Air hoses run through the middle of a robot's wrist, whose gears splash in oil. A liner turns with the tool flange, at up to 112 rpm, and keeps oil and hoses apart.

Along the roll axis, from the reducer's output face, positive toward the tool:

- Tool flange: its hole, 8 mm deep from −3 to +5, can be bored to suit a press fit.
- The reducer's input shaft, bored 31 mm, spins round the liner at 5,600 rpm and must not touch it.
- Ball bearing 30 x 42 x 7 from −148.5 to −141.5; its inner ring must slide on.
- Lip seal 30 x 42 x 7 from −156 to −149, open to coolant on its outer side.
- A 24 mm hose bundle must pass.
- 400 a year.

Bearing, seal and the 31 mm shaft bore leave room for a plain tube of 30 mm and nothing thicker. Coolant reaches the bore and the seal's outer side, where rust would soon cut the lip, so the tube is stainless 304.

Standard tube of 1 3/16 inch, 30.163 mm, is faced to 161 mm, chamfered by 0.5 mm at the tool's end, turned to a slim lead-in at the other and ground over its length to 29.88 mm. It is then hard-chromed outside and ground again to 29.985 mm, which leaves 0.05 mm of chrome. That single diameter serves all three places: it slides into the bearing, gives the lip a smooth track, and presses into a flange hole bored 0.04 mm smaller. No shoulder is needed, so little metal is cut.

The chrome and the lead-in are there for the lip:

- Bare 304 is too soft a track: about 200 HV, where a lip seal wants 45 HRC, some 450 HV, and grit in the coolant would help the lip to wear a groove. Hard chrome has over 800 HV.
- The tube enters the seal from the lip's open side, and a 0.5 mm chamfer would leave the end 29 mm across, about as wide as the free lip, which it could cut or fold back. The lead-in, 1 mm deep and 3 mm long, brings the end down to 28 mm and stops 1.5 mm short of where the lip runs. It is chromed with the rest and then polished. The bore's chamfer there is only 0.2 mm, which leaves a rim 0.3 mm wide; 0.5 mm would leave a sharp edge.

The wall is 1.5 mm and the bore 27 mm, which leaves 3 mm over the hose bundle. Round the outside, (31 − 29.985)/2 ≈ 0.5 mm of air parts it from the fast shaft. Held in the flange at one end and in the bearing at the other, it cannot whip across that gap.

The model, in OpenSCAD:

```openscad
// J6 sleeve. Here z = 0 is its inner end, at -156 from the reducer's output face; z runs toward the tool.

$fn = 96;

LEAD_IN = 0.5;

FIT = 0.03;
J6_SLEEVE = [27, 30 - FIT / 2, 161];  // the diameter is over 0.05 of ground hard chrome
LIP_LEAD_IN = [1, 3];  // at the end that enters the seal: depth and length outside
LIP_END_BREAK = 0.2;  // and the bore's chamfer

// A tube whose end at z = 0 is slimmed outside, to open the seal's lip.
module pipe(bore, d, length) {
    depth = LIP_LEAD_IN[0];
    reach = LIP_LEAD_IN[1];
    rotate_extrude()
        polygon([
            [bore / 2 + LIP_END_BREAK, 0],
            [d / 2 - depth, 0],
            [d / 2, reach],
            [d / 2, length - LEAD_IN],
            [d / 2 - LEAD_IN, length],
            [bore / 2 + LEAD_IN, length],
            [bore / 2, length - LEAD_IN],
            [bore / 2, LIP_END_BREAK]
        ]);
}

pipe(J6_SLEEVE[0], J6_SLEEVE[1], J6_SLEEVE[2]);
```
